This gear sits on a micro servo and tilts a drone's camera through 90 degrees. Heights are from the end of the servo's spline, positive outward.
- Spline: 4.8 mm, 21 teeth, 3 mm long down to the servo's collar, with an M2 thread in its end.
- Driven gear: acetal, 36 teeth of module 0.8 and 20 degrees, its axis 25.6 mm away, its teeth lying from -1.6 to 1.4 mm. The face of the camera's drum, 30.2 mm across, closes their lower end.
- Torque: 0.18 N m at stall.
- The servo can turn 120 degrees.
- Runs dry in a closed hull, quietly and without care.
- 2,000 a year.

Centre distance and module leave 28 teeth: 25.6 x 2/0.8 - 36. A tilt of 90 degrees then takes 90 x 36/28 = 116 degrees of the servo, just within its travel.

Moulded nylon is chosen because it wears less against acetal than acetal on acetal does. At stall a tooth carries 16 N, about 21 MPa. Each tooth is thinned by 0.1 mm, so that the pair can't bind.

The teeth are 3 mm wide, from -1.3 to 1.7 mm, and share 2.7 mm with the driven gear. Their tips reach over the drum's face and clear it by 0.3 mm. A socket 2.6 mm deep takes the spline and stays 0.4 mm clear of the collar. Its 8 mm outside leaves about 1.6 mm of wall round the spline. Above it, 1.7 mm of solid web lies under the M2 screw's head.

The model, in CadQuery:

```python
"""Pinion. z = 0 on top of the servo's spline."""

import math
import cadquery as cq


def sin(a):
    return math.sin(math.radians(a))


def cos(a):
    return math.cos(math.radians(a))


MODULE = 0.8
PINION_TEETH = 28
GEAR_W = 3
SPLINE_D = 4.8


def serration(grow=0):
    """The servo's 21-tooth output spline."""
    points = []
    for k in range(42):
        r = SPLINE_D / 2 + grow - 0.2 * (k % 2)
        points.append((r * cos(k * 180 / 21), r * sin(k * 180 / 21)))
    return cq.Workplane("XY").polyline(points).close()


def gear(teeth, turn):
    """Involute teeth, 20 degrees, with 0.1 of backlash; the first stands at turn."""
    pitch = MODULE * teeth / 2
    base, root, tip = pitch * cos(20), pitch - 1.25 * MODULE, pitch + MODULE

    def involute(r):
        a = math.acos(min(base / r, 1))
        return math.degrees(math.tan(a) - a)

    def half(r):
        return math.degrees((math.pi * MODULE / 2 - 0.1) / 2 / pitch) + involute(pitch) - involute(r)

    def spot(r, middle, way):
        return (r * cos(middle + way * half(r)), r * sin(middle + way * half(r)))

    wheel = cq.Workplane("XY").moveTo(*spot(root, turn, -1))
    for k in range(teeth):
        middle = turn + k * 360 / teeth
        if k > 0:
            wheel = wheel.lineTo(*spot(root, middle, -1))
        wheel = (
            wheel.threePointArc(spot(pitch, middle, -1), spot(tip, middle, -1))
            .lineTo(*spot(tip, middle, 1))
            .threePointArc(spot(pitch, middle, 1), spot(root, middle, 1))
        )
    return wheel.close()


HORN_T = 1.7
HORN_SOCKET = 2.6

pinion = (
    gear(PINION_TEETH, 180 / PINION_TEETH)
    .extrude(GEAR_W)
    .translate((0, 0, HORN_T - GEAR_W))
    .union(cq.Workplane("XY").circle(4).extrude(-HORN_SOCKET))
    .cut(serration(0.02).extrude(-HORN_SOCKET))
    .faces(">Z")
    .workplane(origin=(0, 0, 0))
    .hole(2 * 1.1)
)

result = pinion
```
